Pleated bellows close a long slot in a filler's cabinet, and their upper edge needs a guide along its whole run so that the folds can't lift or sag backward. Take x from the left end of the bellows, y from the cabinet's front face and z from the tops of two posts. The bellows run from x = 0 to 420, lie between y = 3 and 15 and reach up to z = 4; the cabinet's sheet ends at y = 1.5. The posts have M4 threads at x = 6.5 and 413.5, y = 21 and 31. A cable shelf weighing about 5 N with its load is screwed on top with M4 at x = 178 and 308, y = 26, and a cable clip at x = 131, y = 26. Yearly need: 200.

The guide is a bar that spans the two posts, 420 mm long and 10 mm thick, milled from 6061. Its front underside is cut away by 4.5 mm. That leaves a lip 0.5 mm above the bellows and a step 1 mm behind them, so one cut guides the folds upward and rearward. The lip's front edge stops at y = 2.5, 1 mm clear of the cabinet's sheet.

Behind the step the bar keeps its full 10 mm over a width of 20. That part alone has I = 1,670 mm⁴. With 5 N in the middle of the 407 mm span it sags 5 × 407³ / (48 × 69,000 × 1,670) = 0.06 mm, well within the 0.5 mm of play.

The full thickness also gives the shelf and clip screws ten millimetres of thread, without nuts underneath. The post screws pass through plain 4.5 mm holes.

The part in FreeCAD (millimetres):

```python
"""Bellows track. x = 0 lies 278 mm to the right of the bellows' left end; y and z of the solid are the brief's.
DECK_TOP, BELLOWS_ZS and TRACK_Z are heights over the bench, where the post tops lie at 246."""

import FreeCAD as App
import Part
from FreeCAD import Vector


def pair(middle, pitch):
    return middle - pitch / 2, middle + pitch / 2


def grid(xs, ys, zs):
    """All points of a pattern; each coordinate is one value or several."""
    xs, ys, zs = [v if isinstance(v, (list, tuple)) else [v] for v in (xs, ys, zs)]
    return [Vector(x, y, z) for x in xs for y in ys for z in zs]


CLEAR = {3: 3.4, 4: 4.5, 5: 5.5, 6: 6.6}
PLATE = 10  # thickness of the bar
DECK_YS = (2.5, 145)
DECK_TOP = 174
BELLOWS_ZS = (168.5, 250)
BELLOWS_END = 1.5
BELLOWS_XS = (-278, 142)  # fixed ends
GUIDE_BACK, GUIDE_PLAY = 16, 0.5
STILE_T, STILE_W, STILE_H, STILE_PITCH = 10, 20, 72, 10  # bellows posts
STILE_XS = (BELLOWS_XS[0] + BELLOWS_END + STILE_T / 2, BELLOWS_XS[1] - BELLOWS_END - STILE_T / 2)
STILE_Y = GUIDE_BACK + STILE_W / 2
TRACK_Z = DECK_TOP + STILE_H
LEDGE_SCREW_XS = (-100, 30)
KEY_CLIP_X = -147


def block(xs, ys, zs):
    size = [abs(b - a) for a, b in (xs, ys, zs)]
    return Part.makeBox(*size, Vector(min(xs), min(ys), min(zs)))


def holes(d, depth, points):
    return [Part.makeCylinder(d / 2, depth, p) for p in points]


track = block(BELLOWS_XS, (DECK_YS[0], GUIDE_BACK + STILE_W), (0, PLATE))
track = track.cut(block(BELLOWS_XS, (0, GUIDE_BACK), (0, BELLOWS_ZS[1] + GUIDE_PLAY - TRACK_Z)))
track = track.cut(holes(CLEAR[4], PLATE, grid(STILE_XS, pair(STILE_Y, STILE_PITCH), 0)))
track = track.cut(holes(4, PLATE, grid((KEY_CLIP_X, *LEDGE_SCREW_XS), STILE_Y, 0)))

result = track.removeSplitter()
Part.show(result)
```
